- Joins a two-wheeled drive unit to a vehicle. It turns ±90° and slides, and the unit rocks on it.
- Datum: the rocking axis, horizontal, 100 mm above the floor; heights from there.
- Below: a 16 mm pin on that axis, in two dry bushes of 18 mm outside diameter and 20 mm length, between plates 45 mm apart. The unit's top plate, from +22 to +28.35, has a window round this part, 47 mm along the axis and 54.1 mm across it; its ends must stop on this part when the unit rocks 4° either way.
- Middle: two dry bushes of 40 mm bore and 20 mm length in a fixed sleeve, from +42 to +62 and +94 to +114. This part slides 10 mm up, where it must stop on the sleeve's lower end, and 15 mm down.
- Top: a gear of 35 mm bore and 19 mm height, seated at +129. Two opposed 4 mm screw points hold it at +142.5.
- Inside: a spring of 25 mm outside diameter, from +18 to +147, pressing down with up to 510 N.
- Wheels push at the floor with 300 N, along the rocking axis.
- 120 a year.

The spring sets the size. It needs a 26 mm bore, and inside a 40 mm bush that leaves a 7 mm wall. With the column fully down, 300 N x 167 mm = 50 N m on 5140 mm³ is only 10 MPa, and the lower bush sees about 1.6 MPa.

I turn it from C45, which wears well in dry bushes, and blacken it, which hardly changes the fits. The shank is 39.96 mm. A 34.96 mm spigot gives the gear a shoulder to sit on, and two 4.1 mm holes take the screw points, so the gear can't slip or lift.

The 50 mm head ends at +32, so its shoulder meets the sleeve after 10 mm. Its round sides stop the window's ends at 4°, where 27.05 mm x cos 4° - 28.35 mm x sin 4° = 25 mm, the head's radius. Milled flats 44 mm apart leave 0.5 mm to each plate. The 18 mm cross bore takes a bush from each side. Between it and the spring's seat 9 mm of steel remain.

The part in CadQuery (millimetres):

```python
"""Swivel column. z is measured from the floor; the rocking axis, the datum for heights, runs along x at z = 100."""

import cadquery as cq

ROCK_Z = 100
ROCK_BUSH = (18, 20)
COLUMN_HEAD, COLUMN_FLATS, COLUMN_D, COLUMN_SPIGOT, COLUMN_BORE = 50, 44, 40, 35, 26
COLUMN_Z, SHOULDER_Z, SPRING_Z, GEAR_Z = 84, 132, 118, 229
GEAR_W = 8
GEAR_HUB_L = 11
DOG = (4, 3)
BOTH = (-1, 1)


def turned(*points):
    """Half section (radius, z) of a round piece, revolved about z."""
    return cq.Workplane("XZ").polyline(points).close().revolve(360, (0, 0), (0, 1))


COLUMN_TOP = GEAR_Z + GEAR_W + GEAR_HUB_L
GRUB_Z = GEAR_Z + GEAR_W + GEAR_HUB_L / 2

head, r, spigot, bore = COLUMN_HEAD / 2, COLUMN_D / 2 - 0.02, COLUMN_SPIGOT / 2 - 0.02, COLUMN_BORE / 2
column = turned((0, COLUMN_Z), (head - 1, COLUMN_Z), (head, COLUMN_Z + 1), (head, SHOULDER_Z), (r, SHOULDER_Z), (r, GEAR_Z - 0.5), (r - 0.5, GEAR_Z), (spigot, GEAR_Z),
                (spigot, COLUMN_TOP - 0.5), (spigot - 0.5, COLUMN_TOP), (bore, COLUMN_TOP), (bore, SPRING_Z), (0, SPRING_Z))
flats = (
    cq.Workplane("XY", origin=(0, 0, COLUMN_Z))
    .pushPoints([(s * (COLUMN_FLATS / 2 + 5), 0) for s in BOTH])
    .rect(10, COLUMN_HEAD)
    .extrude(SHOULDER_Z - COLUMN_Z)
)
rock_hole = cq.Workplane("YZ", origin=(0, 0, ROCK_Z)).circle(ROCK_BUSH[0] / 2).extrude(head, both=True)
dog_holes = cq.Workplane("XZ", origin=(0, 0, GRUB_Z)).circle((DOG[0] + 0.1) / 2).extrude(head, both=True)  # for the dog points of the gear's set screws

result = column.cut(flats).cut(rock_hole).cut(dog_holes)
```
